A servo motor reads its shaft's angle from a small magnet that turns in front of a sensor chip. This part joins magnet and shaft.
- Shaft tail: 4.96 mm across and 3.5 mm long, behind a shoulder only 5.4 mm across. The shoulder is the datum.
- Magnet: disc 6 x 2.5 mm, magnetised across its diameter. Its outer face stands 6.6 mm from the datum, square to the axis.
- A fixed tube with a bore of 8.7 mm surrounds it.
- A rear bearing's inner ring ends 0.4 mm ahead of the datum and must stay untouched.
- Up to 5,000 rpm, about 100 °C, no outside load.
- The magnet's field must not be shunted.
- 50,000 a year.

Steel round the magnet would short-circuit part of its field, so the holder is brass. Free-cutting C360 is turned from bar, with both bores cut in one chucking so that magnet and shaft run on one axis.

The outside is 8 mm, which leaves 0.35 mm all round inside the fixed tube. The magnet's pocket is 6.05 mm wide and 2.5 mm deep, so its face lies flush. It rests on the step down to the 5 mm bore, and a wall of almost 1 mm surrounds it.

The bore leaves 0.04 mm on the tail's diameter for retaining compound. With the magnet seated, 0.6 mm stays free between it and the end of the tail.

The length is 6.6 mm. The bore's chamfer opens to the same 5.4 mm as the shoulder, so the shoulder is no reliable stop. The holder is bonded to a gauge that sets the magnet's face.

CAD program (CadQuery, mm):

```python
"""Magnet holder. It is drawn from the magnet's outer face at z = 0, with z toward the bearing; the brief's datum, the shaft's shoulder, is at z = 6.6. The names in _z are places along the motor's shaft and serve only to give the length."""

import cadquery as cq

rear_bearing = (6, 15, 5)
rear_bearing_z = -53
rear_end_z = rear_bearing_z - rear_bearing[2]
holder_z = rear_end_z - 0.4
holder_d, holder_bore, sensor_magnet, magnet_play = 8, 5, (6, 2.5), 0.05
magnet_face_z = -65


def half_section(*corners):
    """A section to revolve, from (diameter, station) corners."""
    return cq.Workplane("XZ").polyline([(d / 2, z) for d, z in corners]).close()


length, bore, pocket = holder_z - magnet_face_z, holder_bore, sensor_magnet[0] + magnet_play
holder = half_section(
    (bore + 0.4, length), (holder_d - 0.6, length), (holder_d, length - 0.3), (holder_d, 0.2), (holder_d - 0.4, 0), (pocket + 0.4, 0), (pocket, 0.2),
    (pocket, sensor_magnet[1]), (bore, sensor_magnet[1]), (bore, length - 0.2),
).revolve(360, (0, 0, 0), (0, 1, 0))

result = holder
```
